Small part, 400 a year: it joins the end of the robot's rear crossbar to the upright beside it.

Datum: the crossbar's underside, at its end, on its centre line. The crossbar is a tube of S235 steel, 20.6 mm wide with a 1.2 mm wall and 2 mm corner radii, and its end touches the upright's flat face. In that face, 8 mm below the datum, is an M4 thread set flush. The screw comes from the crossbar's side, with a head 7.6 across. Crossbar and upright belong to two separate weldments, so expect the thread to be up to half a millimetre off.

The worst case is rough lifting into a van, 150 N in any direction at the screw. The joint to the upright must come apart for repair; the one to the crossbar need not. It is in view, and hands go near it.

Since one joint is permanent and the other isn't, a flat plate welded under the tube and screwed to the upright is enough. It is cut by laser from 3.04 mm steel, tumbled because hands reach it, and painted with the crossbar.

The width is 16.6 mm, the flat part of the tube between its corner radii, so the weld sits on flat metal. It hangs down 17 mm, with the screw's hole 8 mm below the weld and the lower corners rounded to 2 mm.

The hole is 5.5 mm for an M4 screw, which gives 0.75 mm of shift in any direction and covers the half millimetre expected.

The weak direction is a pull square to the plate: 150 N x 8 mm over 25.6 mm³ is 47 MPa in the plate at the weld. Sideways, in its own plane, it sees about 9 MPa.

The weak spot is the tube's 1.2 mm wall, which takes the same 1200 N mm. A strip of it as wide as the plate has 4.0 mm³, which makes 300 MPa, past the steel's yield of 235 MPa. The strip folds only at 6.0 mm³ x 235 MPa = 1400 N mm, and the tube's sides, 2 mm beyond the plate's ends, help it. So the joint holds in the worst case, but the wall may stay slightly bent.

The model, in CadQuery:

```python
"""Crossbar tab. Origin: middle of the welded edge, half the plate's thickness in from the crossbar's end; x runs along the crossbar, z up."""

import cadquery as cq

PLATE = 3.04
WIDE_CLEAR = {4: 5.5, 6: 7}  # where the screw goes into a weldment
TUBE_W = 20.637
TUBE_R = 2
CROSS_TAB_H, CROSS_TAB_HOLE = 17, 8


tab = (
    cq.Workplane("XY", origin=(0, 0, -CROSS_TAB_H))
    .box(PLATE, TUBE_W - 2 * TUBE_R, CROSS_TAB_H, centered=(True, True, False))
    .edges("|X")
    .edges("<Z")
    .fillet(2)
    .faces(">X")
    .workplane(origin=(0, 0, -CROSS_TAB_HOLE))
    .hole(WIDE_CLEAR[4])
)

result = tab
```
